At the tail of a racing quadcopter two horizontal plates, each 1.5 mm thick, must be held 17 mm apart. Two spacers do this, one on each side.

- Each plate has a 3.2 mm hole on the spacer's axis and is fastened with an M3 x 6 button-head screw from outside, set with medium thread locker.
- The upper plate helps to carry the battery. Take the whole 13 N on one spacer as the worst case.
- A 2.5 mm wide cable tie is drawn tight round one of the spacers to hold an aerial.
- The screws are undone for repairs, many times over the aircraft's life.
- Wet grass, dust, vibration.
- 4,000 spacers a year.

Stiff threads that survive repeated repairs matter more here than strength. I turn the spacer from 5 mm bar of 7075-T6 aluminium, 17 mm long, and anodise it red against wet grass.

An M3 thread runs right through. Each screw passes 1.5 mm of plate and engages 4.5 mm, one and a half diameters, so the two tips stay 8 mm apart. A through hole can be tapped in one pass and holds no chips.

The 5 mm outside leaves a 1 mm wall round the thread. Its section is π/4 x (5² - 3²) = 12.6 mm², so 13 N gives only 1 MPa. A round outside suits the cable tie, which can be drawn tight at any angle. Both ends have a 0.3 mm chamfer, so that no burr lifts the plates.

CAD program (build123d, mm):

```python
"""Tail standoff."""

from build123d import *

UP = (Align.CENTER, Align.CENTER, Align.MIN)
M3 = 3
BASE_T = 4
FOOT_H = 10
STANDOFF_D = 5
STANDOFF_L = 13
EDGE = 0.3  # lead-in chamfer of turned pieces
BASE_Z = FOOT_H
ARM_TOP = BASE_Z + BASE_T
DECK_Z = ARM_TOP + STANDOFF_L
TAIL_STANDOFF_L = DECK_Z - BASE_Z


def post(length):
    with BuildPart() as rod:
        Cylinder(STANDOFF_D / 2, length, align=UP)
        chamfer(rod.edges().filter_by(GeomType.CIRCLE), EDGE)
    return rod.part


length = TAIL_STANDOFF_L

rod = post(length)
with BuildPart() as standoff:
    add(rod)
    Hole(M3 / 2)

result = standoff.part
```
